Design the fixed foot of a welding robot, 600 a year. Datum: floor level on the vertical turning axis, x forward.

- Floor: four M16 anchors on a 340 mm square; two 12 mm dowels at (188, ±138).
- Gearbox: seat at height 162, 150 mm pilot, nine M10 on a 118 mm circle. A 45 mm cable tube passes its middle; its 43 mm foot, 26 mm long, is glued into your part. Spent grease leaves 40 mm from the axis, toward +y.
- Above: a 344 mm turntable turns under a flange whose underside is at 297.
- Rear: a 232 × 184 connector panel on six M5, at x = -376, centred at height 130. Its cables run to the tube.
- Stop block, 52 × 28 mm, centred at x = -228: its 27.8 mm shank, at x = -216, reaches 91 mm into your part and bends in an overrun, under 18 kN sideways at height 302.
- Small parts: on the -y flank an 84 × 74 mm rating plate on four M3, 70 × 62 mm apart, centred at x = -330 and height 102; a 26 × 14 mm zero mark on two M3, 16 mm apart, at height 287 and 215° round from x; behind the panel, the cables' clip post on one M6 and an earth lug on one M4.

The drives put 1,225 N·m about the axis and 1.6 kN·m of tilting into it. Expect spatter and dust.

Tilting by the drives asks little of the anchors: at worst, across the diagonal, 1,600 / 0.48 = 3.3 kN on one. An overrun asks more: 18 kN at 302 mm tilts the foot by up to 5.4 kN·m, or 5,400 / (2 × 0.34) = 8 kN on each of two anchors. Choose them for that pull. Stiffness and the stop's blow decide the shape. Weight does no harm on the floor, so it is a grey iron sand casting, with cores for the gearbox well, the room below it and the cable box.

The body is a drum 380 mm across, with walls of about 8 mm. Its 11 mm deck is braced by six ribs and thickens to 30 mm under the gearbox, which leaves depth for the M10 threads. Only four corner pads touch the floor; the rest is relieved by 5 mm.

The box behind opens 196 × 152 mm for the panel, and a wide cored window leads the cables into the drum. A solid pier, 76 mm wide, ties the stop's socket to drum and deck. The socket's mouth is widened to 38 mm for 25 mm of depth, so the shank has room to bend. A drilled passage in one rib drains the grease to a plug on the +y side.

The model, in build123d:

```python
"""Base."""

import functools
import math
from typing import NamedTuple
from build123d import *

DRAFT = 1.2
STOCK = 3
WALL = 8
BLEND = 4
SLOPE = math.tan(math.radians(DRAFT))
LEAD = 0.5
PILOT = 3
PITCH = {3: 0.5, 4: 0.7, 5: 0.8, 6: 1, 8: 1.25, 10: 1.5, 12: 1.75}
PLUG_PITCH = {8: 1, 10: 1, 18: 1.5}  # DIN 906
CLEAR = {3: 3.4, 4: 4.5, 5: 5.5, 6: 6.6, 8: 9, 10: 11, 12: 13.5}
CORD_STEP = (3.3, 1.95)


class Clip(NamedTuple):
    loop: float  # outside
    width: float
    reach: float  # from the loop's middle to the screw
    screw: int
    band: float


RV_C_CARRIER = (150, 68)
HARNESS_CLIP = Clip(30.6, 20, 31, 6, 1.5)
FOOT, FOOT_CORNER, FOOT_H, PAD, PAD_H = 416, 36, 28, 84, 5
ANCHOR_SQUARE, ANCHOR_D = 340, 18  # for M16 anchors
DRUM_R, DRUM_TOP, DRUM_FILLET = 190, 295, 10  # the drum narrows by its draft
BOX_REAR, BOX_W, BOX_TOP, BOX_EDGE = -376, 258, 232, 8
STOP_X = -228
STOP_SIZE = (52, 28, 65)
STOP_SEAT = 238
SHANK_X, SHANK, SHANK_MOUTH, STOP_GAP = -216, (28, 96), (38, 25), 5  # its place; the socket's diameter and the shank's length; the mouth; the gap under the block
PIER_REAR, PIER_W, PIER_FOOT = -252, 76, 134  # it joins the box's roof to the drum and the deck
DRUM_BORE, DECK_Z, DECK_T, DECK_BOSS, DECK_RIBS = 352, 162, 11, (176, 30), 6
OUTLET_Z, OUTLET_R, OUTLET_RIB = 146, 35, 30  # J1's spent grease leaves by a well under the reducer and a passage in the far rib: its height, the well's place, the rib's width
PANEL, PANEL_Z, PANEL_OPENING = (232, 184), 130, (196, 152)
BOX_FLOOR, BUNDLE_Z, BOX_EARTH_AT = 35, 56, (66, 70)  # the floor, the harness's height, the earth's place on the rib
RIB_X, RIB_T, RIB_Y, RIB_TOP = -244, 12, (24, 78), 92  # it faces the opening, and takes the harness's post and the earth
LABEL, LABEL_AT = (84, 74), (-330, 102)
TUBE = (45, 38, 43)
POST = (12, 25, 33)
POST_Y = 36
MARK = (26, 14, 8)
MARK_SEAT = 19
MARK_1_ANGLE = 215
X, Y, Z = Vector(1, 0, 0), Vector(0, 1, 0), Vector(0, 0, 1)
CUT = Mode.SUBTRACT


def side(y):
    """The plane at y on which (x, z) is drawn; it faces -y."""
    return Plane.XZ.offset(-y)


def end(x):
    """The plane at x on which (y, z) is drawn; it faces +x."""
    return Plane.YZ.offset(x)


def level(z):
    return Plane.XY.offset(z)


def polar(r, angle, about=(0, 0)):
    return about[0] + r * math.cos(math.radians(angle)), about[1] + r * math.sin(math.radians(angle))


def ring(d, count, first=0, about=(0, 0)):
    return [polar(d / 2, first + 360 * k / count, about) for k in range(count)]


def rod(d, start, stop):
    start, stop = Vector(start), Vector(stop)
    return Solid.make_cylinder(d / 2, (stop - start).length, Plane(start, z_dir=stop - start))


def block(xs, ys, zs):
    return Solid.make_box(*(abs(b - a) for a, b in (xs, ys, zs)), Plane((min(xs), min(ys), min(zs))))


def spun(profile, plane=Plane.XY):
    """A profile of (radius, height) turned about the plane's normal."""
    return Solid.revolve(Face(Wire.make_polygon([(r, 0, z) for r, z in profile])), 360, Axis.Z).moved(plane.location)


def softened(corners):
    """A closed outline through (u, v, cut); each corner is rounded by an arc that begins `cut` before it."""
    points = [Vector(u, v) for u, v, _ in corners]
    ends = []
    for k, (here, (_, _, cut)) in enumerate(zip(points, corners)):
        back, ahead = points[k - 1] - here, points[(k + 1) % len(points)] - here
        share = lambda way, other: way.length * (0.48 if other[2] else 0.95)
        cut = min(cut, share(back, corners[k - 1]), share(ahead, corners[(k + 1) % len(points)]))
        ends.append((here + back.normalized() * cut, here + ahead.normalized() * cut, -back.normalized(), cut))
    edges = []
    for k, (start, stop, way, cut) in enumerate(ends):
        if cut:
            edges.append(Edge.make_tangent_arc(start, way, stop))
        edges.append(Edge.make_line(stop, ends[(k + 1) % len(ends)][0]))
    return Wire(edges)


def hull(circles, inset=0):
    """The face inside a band laid round circles (u, v, r), listed anticlockwise; a negative r is a hollow."""
    circles, touches, edges = [(u, v, r - inset) for u, v, r in circles], [], []
    for (u0, v0, r0), (u1, v1, r1) in zip(circles, circles[1:] + circles[:1]):
        angle = math.degrees(math.atan2(v1 - v0, u1 - u0) - math.acos((r0 - r1) / math.hypot(u1 - u0, v1 - v0)))
        touches.append((Vector(polar(r0, angle, (u0, v0))), Vector(polar(r1, angle, (u1, v1)))))
    for (a, b), (c, _) in zip(touches, touches[1:] + touches[:1]):
        edges += [Edge.make_line(a, b), Edge.make_tangent_arc(b, (b - a).normalized(), c)]
    return Face(Wire(edges))


def disc(r, at=(0, 0)):
    return Face(Wire.make_circle(r, Plane((*at, 0))))


def shrunk(outline, by):
    """An outline (a face, or circles for hull) moved inward."""
    if isinstance(outline, Face):
        return Face(outline.outer_wire().offset_2d(-by, Kind.INTERSECTION)) if by else outline
    return hull(outline, by)


def drawn(outline, plane, depth, draft=DRAFT, inset=0):
    """An outline drawn out of a plane by depth (either way), narrowing by the draft."""
    near, far = (shrunk(outline, inset + by).outer_wire() for by in (0, abs(depth) * math.tan(math.radians(draft))))
    return Solid.make_loft([plane * near, plane.offset(depth) * far], ruled=True)


def prism(face, plane, depth):
    return Solid.extrude(plane * face, plane.z_dir * depth)


def rounded(length, width, r, at=(0, 0)):
    return Face(softened([(at[0] + a * length / 2, at[1] + b * width / 2, r) for a, b in ((1, 1), (-1, 1), (-1, -1), (1, -1))]))


def grid(length, width, at=(0, 0)):
    return [(at[0] + a * length / 2, at[1] + b * width / 2) for a, b in ((1, 1), (-1, 1), (-1, -1), (1, -1))]


def on(plane, points):
    return [plane.from_local_coords((*point, 0)) for point in points]


def facing(point, out):
    return Plane(point, z_dir=out)


class Holes(NamedTuple):
    """Like holes in a face that looks along `out`. A pitch makes them threads; seat is a counterbore (diameter, depth)."""
    at: list
    out: Vector
    d: float
    depth: float
    pitch: float = 0
    seat: tuple = None
    reamed: bool = False

    @property
    def drill(self):
        return round(self.d - self.pitch - (0.2 if self.d < 13 else 0.5) * self.reamed, 1)

    @property
    def drilled(self):
        return self.depth + (2 * self.pitch if self.pitch else 1 if self.reamed else 0)

    def seats(self, lift=0):
        """Where the screws' heads bear: `lift` above the face, or in the counterbores."""
        return [facing(p + self.out * (lift - (self.seat[1] if self.seat else 0)), self.out).location for p in self.at]

    def threads(self, depth=None):
        return [{"male": False, "d": self.d, "pitch": self.pitch, "from": tuple(p), "to": tuple(p - self.out * (depth or self.depth))} for p in self.at]

    def clearance(self, thickness, seat=None):
        """The holes of the part, so thick, that these threads hold."""
        return Holes([p + self.out * thickness for p in self.at], self.out, CLEAR[self.d], thickness + 1, seat=seat)

    def behind(self, thickness):
        """The same through holes, from the other side of a wall so thick."""
        return self._replace(at=[p - self.out * thickness for p in self.at], out=-self.out)

    def moved(self, place):
        return self._replace(at=[(place * Pos(p)).position for p in self.at], out=(place * Pos(self.out)).position - place.position)


class Bore(NamedTuple):
    """A round seat with a lead-in, in a face that looks along `out`; `cast` is the cored hole that it is cut from."""
    at: Vector
    out: Vector
    d: float
    depth: float
    cast: float = 0
    lead: float = LEAD


def tapped(at, out, d, depth):
    return Holes(at, out, d, depth, PITCH[d])


def drill(*patterns, point=0.18):
    """Cuts hole patterns into the part that is being built."""
    for holes in patterns:
        r, core = holes.d / 2, holes.drill / 2
        top = [(0, 6), (holes.seat[0] / 2, 6), (holes.seat[0] / 2, -holes.seat[1]), (r, -holes.seat[1])] if holes.seat else [(0, 1), (r, 1)]
        step = [(core, -holes.depth), (core, -holes.drilled)] if core < r else []
        tool = spun([*top, (r, -holes.depth), *step, (0, -holes.drilled - 2 * point * core)])
        add([tool.moved(facing(p, holes.out).location) for p in holes.at], mode=CUT)


def bore(*seats):
    for seat in seats:
        r = seat.d / 2
        mouth = [(r + seat.lead, 0), (r, -seat.lead)] if seat.lead else []
        add(spun([(0, STOCK + 1), (r + seat.lead, STOCK + 1), *mouth, (r, -seat.depth), (0, -seat.depth)], facing(seat.at, seat.out)), mode=CUT)


def skim(outline, plane, height=3 * STOCK):
    """Faces off what stands over a plane, within an outline; a negative height looks the other way."""
    add(prism(outline, plane, height), mode=CUT)


def blend(part, r, where=lambda middle: True):
    """Fillets the seam that the last feature left on the part that is being built."""
    fillet([edge for edge in part.edges(Select.NEW) if where(edge @ 0.5)], r)


def turn(profile):
    """Adds a profile of (radius, height) turned about z."""
    with BuildSketch(Plane.XZ) as section:
        Polygon(*profile, align=None)
    revolve(section.sketch, axis=Axis.Z)


BOX_FACE = end(BOX_REAR)
PANEL_PLACE = Plane((BOX_REAR, 0, PANEL_Z), x_dir=-Y, z_dir=-X).location  # the panel's inner face; its z looks outward
BOX_WALL = Plane((0, -BOX_W / 2, FOOT_H), x_dir=X, z_dir=(0, -1, SLOPE))
LABEL_PLACE = (BOX_WALL.location * Pos(LABEL_AT[0], LABEL_AT[1] - FOOT_H))
MARK_1 = Plane((*polar(DRUM_R - SLOPE * (DRUM_TOP - FOOT_H) - 1, MARK_1_ANGLE), DRUM_TOP - MARK[1] / 2 - 1), x_dir=polar(1, MARK_1_ANGLE + 90), z_dir=polar(1, MARK_1_ANGLE)).location
MARK_SCREWS = tapped(on(level(0), [(-8, 0), (8, 0)]), Z, 3, 6)
MARK_FLAT = block((-MARK[0], MARK[0]), (-MARK_SEAT / 2, MARK_SEAT / 2), (0, 10))
LABEL_SCREWS = tapped(on(level(0), grid(LABEL[0] - 14, LABEL[1] - 12)), Z, 3, 6)
PANEL_SCREWS = tapped(on(level(0), [*grid(PANEL[0] - 18, PANEL[1] - 18), *((0, v * (PANEL[1] - 18) / 2) for v in (-1, 1))]), Z, 5, 10)
ANCHORS = Holes(on(level(FOOT_H), grid(ANCHOR_SQUARE, ANCHOR_SQUARE)), Z, ANCHOR_D, FOOT_H + STOCK, seat=(34, 2))
FOOT_DOWELS = Holes(on(level(0), [(ANCHOR_SQUARE / 2 + 18, v * (ANCHOR_SQUARE / 2 - 32)) for v in (-1, 1)]), -Z, 12, FOOT_H + 2, reamed=True)
DECK_SEAT = Bore(Vector(0, 0, DECK_Z + PILOT), Z, RV_C_CARRIER[0], PILOT, TUBE[2] - 2 * STOCK)
DECK_BORE = Bore(Vector(0, 0, DECK_Z), Z, TUBE[2], DECK_BOSS[1] + 1, TUBE[2] - 2 * STOCK)
DECK_SCREWS = tapped(on(level(DECK_Z), ring(118, 9, 30)), Z, 10, 21)
OUTLET_WELL = Holes(on(level(DECK_Z), [(0, OUTLET_R)]), Z, 19, DECK_Z - OUTLET_Z)
OUTLET_WAY = Holes([Vector(0, DRUM_R - 2, OUTLET_Z)], Y, 16.5, DRUM_R - 2 - OUTLET_R)
OUTLET_PLUG = OUTLET_WAY._replace(d=18, depth=15, pitch=PLUG_PITCH[18])
DECK_RING = 136  # the O-ring under the reducer's carrier, outside its screws
BOX_POST_SCREW = tapped(on(end(RIB_X), [(POST_Y + 5, BUNDLE_Z + (HARNESS_CLIP.loop + POST[0]) / 2)]), -X, 6, RIB_T + 2)
BOX_EARTH_SCREW = tapped(on(end(RIB_X), [BOX_EARTH_AT]), -X, 4, 8)
DECK_DRAINS = Holes(on(level(DECK_Z), ring(280, 6)), Z, 6.6, DECK_T + 6)  # they also hold the casting on the mill
STOP_SOCKET = Holes(on(level(STOP_SEAT), [(SHANK_X, 0)]), Z, SHANK[0], SHANK[1] - STOP_GAP, seat=SHANK_MOUTH)
STOP_SET = tapped([Vector(PIER_REAR, 0, STOP_SEAT - 60)], -X, 8, SHANK_X - PIER_REAR - SHANK[0] / 2 + 3)


@functools.cache
def base_outside():
    top_r, top_half = DRUM_R - SLOPE * (DRUM_TOP - FOOT_H), BOX_W / 2 - SLOPE * (BOX_TOP - FOOT_H)
    with BuildPart() as base:
        box = softened([(-BOX_W / 2, FOOT_H, 0), (BOX_W / 2, FOOT_H, 0), (top_half, BOX_TOP, BOX_EDGE), (-top_half, BOX_TOP, BOX_EDGE)])
        add(prism(Face(box), end(BOX_REAR - 10), 10 - BOX_REAR))
        split(bisect_by=Plane((BOX_REAR - 1.5, 0, BOX_TOP), z_dir=(1, 0, -SLOPE)))
        turn([(0, FOOT_H), (DRUM_R, FOOT_H), (top_r, DRUM_TOP - 2), (top_r - 2, DRUM_TOP), (0, DRUM_TOP)])
        blend(base, DRUM_FILLET, lambda p: p.Z > FOOT_H + 1)
        for way in (-1, 1):  # the box's walls blend into the foot
            heel, toe = way * (BOX_W / 2 - 0.5), way * (BOX_W / 2 + DRUM_FILLET)
            with BuildSketch(end(2 - FOOT / 2)):
                with BuildLine():
                    Polyline((heel, FOOT_H + DRUM_FILLET - 1), (heel, FOOT_H), (toe, FOOT_H))
                    RadiusArc((toe, FOOT_H), (heel, FOOT_H + DRUM_FILLET - 1), way * (DRUM_FILLET + 2))
                make_face()
            bead = extrude(amount=FOOT / 4, dir=X, mode=Mode.PRIVATE)
            add(bead.split(Plane((3 - FOOT / 2, 0, FOOT_H), z_dir=(1, 0, -1))))
        with BuildSketch(Plane.XZ):
            with BuildLine():
                toe, heel = (DRUM_R + DRUM_FILLET, FOOT_H), (DRUM_R - 0.5, FOOT_H + DRUM_FILLET)
                Polyline(heel, (heel[0], FOOT_H), toe)
                RadiusArc(toe, heel, DRUM_FILLET + 1)
            make_face()
        revolve(axis=Axis.Z)
        with BuildSketch(mode=Mode.PRIVATE) as foot:
            Rectangle(FOOT, FOOT)
            chamfer(foot.vertices(), FOOT_CORNER)
        add(drawn(foot.face(), level(FOOT_H), -FOOT_H - STOCK))
        for way in (0, 90):  # relieved between the four pads
            with BuildSketch(Plane.XZ.rotated((0, 0, way))):
                with Locations((0, PAD_H)):
                    Trapezoid(FOOT - 2 * PAD, PAD_H + STOCK, 60, align=(Align.CENTER, Align.MAX))
            extrude(amount=FOOT, both=True, mode=CUT)
        add(drawn(rounded(STOP_SIZE[0] + 16, SHANK_MOUTH[0] + 10, 12, (STOP_X + 2, 0)), level(BOX_TOP - 1), STOP_SEAT + STOCK - BOX_TOP + 1, 5))
        blend(base, BLEND - 1)
    return base.part


@functools.cache
def base_room():
    """What the cores form: the well over the deck, the ribbed room under it, and the box."""
    r, under, boss, cored = DRUM_BORE / 2, DECK_Z - 4 - DECK_T, DECK_BOSS[0] / 2, DECK_BORE.cast / 2
    top, low = DECK_SEAT.at.Z + STOCK, DECK_Z - DECK_BOSS[1]
    with BuildPart() as room:
        with BuildSketch(Plane.XZ):
            add(Face(softened([(0, -10, 0), (r + 6, -10, 0), (r + 4, under, 6), (boss + 8, under, 4), (boss, low, 4), (cored, low, 0), (cored, top, 0),
                               (boss, top, 0), (boss + 8, under + DECK_T, 4), (r + 2, under + DECK_T, 6), (r - 1, DRUM_TOP + 10, 0), (0, DRUM_TOP + 10, 0)])))
        revolve(axis=Axis.Z)
        for k in range(DECK_RIBS):
            with BuildSketch(Plane.XZ.rotated((0, 0, 360 * (k + 0.5) / DECK_RIBS))):
                Polygon((boss - 4, DECK_Z), (boss - 4, low + 4), (r + 9, under - 45), (r + 9, DECK_Z - 8), align=None)
            extrude(amount=WALL / 2, both=True, mode=CUT)
        inside = prism(rounded(BOX_W - 2 * WALL - 6, 2 * (PANEL_Z - BOX_FLOOR), 6, (0, PANEL_Z)), end(BOX_REAR + 14), 240)
        add(inside - rod(2 * DRUM_R, (0, 0, 0), (0, 0, DRUM_TOP)) - prism(rounded(100, PIER_W, 24, (PIER_REAR + 50, 0)), level(PIER_FOOT), BOX_TOP - PIER_FOOT))
        add(prism(rounded(OUTLET_RIB, under + 6 - low, 10, (0, (under + 6 + low) / 2 - 1)), side(boss - 10), boss - DRUM_R - 10), mode=CUT)
        add(block((RIB_X, RIB_X + RIB_T), RIB_Y, (BOX_FLOOR - 1, RIB_TOP)), mode=CUT)
        add(prism(rounded(*PANEL_OPENING, 10, (0, PANEL_Z)), end(BOX_REAR - 12), 30))
        add(prism(rounded(130, 80, 15, (0, 80)), end(-DRUM_R - 15), 55))  # the harness's way from the box into the drum
    return room.part


with BuildPart() as base:
    add(base_outside())
    add(base_room(), mode=CUT)
    skim(rounded(FOOT + 10, FOOT + 10, 0), level(0), -2 * STOCK)
    skim(rounded(BOX_W + 10, BOX_TOP, 0, (0, PANEL_Z)), BOX_FACE, -4 * STOCK)
    skim(disc(DECK_BOSS[0] / 2 + 10), level(DECK_SEAT.at.Z))
    skim(rounded(STOP_SIZE[0] + 18, 60, 0, (STOP_X + 2, 0)), level(STOP_SEAT))
    add(MARK_FLAT.moved(MARK_1), mode=CUT)
    bore(DECK_SEAT, DECK_BORE)
    skim(disc(DECK_RING / 2 + CORD_STEP[0]) - disc(DECK_RING / 2), level(DECK_Z), -CORD_STEP[1])
    drill(ANCHORS, FOOT_DOWELS, DECK_SCREWS, OUTLET_WELL)
    drill(STOP_SOCKET, point=0)
    drill(DECK_DRAINS, OUTLET_WAY, OUTLET_PLUG, STOP_SET, BOX_POST_SCREW, BOX_EARTH_SCREW, PANEL_SCREWS.moved(PANEL_PLACE), LABEL_SCREWS.moved(LABEL_PLACE), MARK_SCREWS.moved(MARK_1), point=0.3)

result = base.part
```
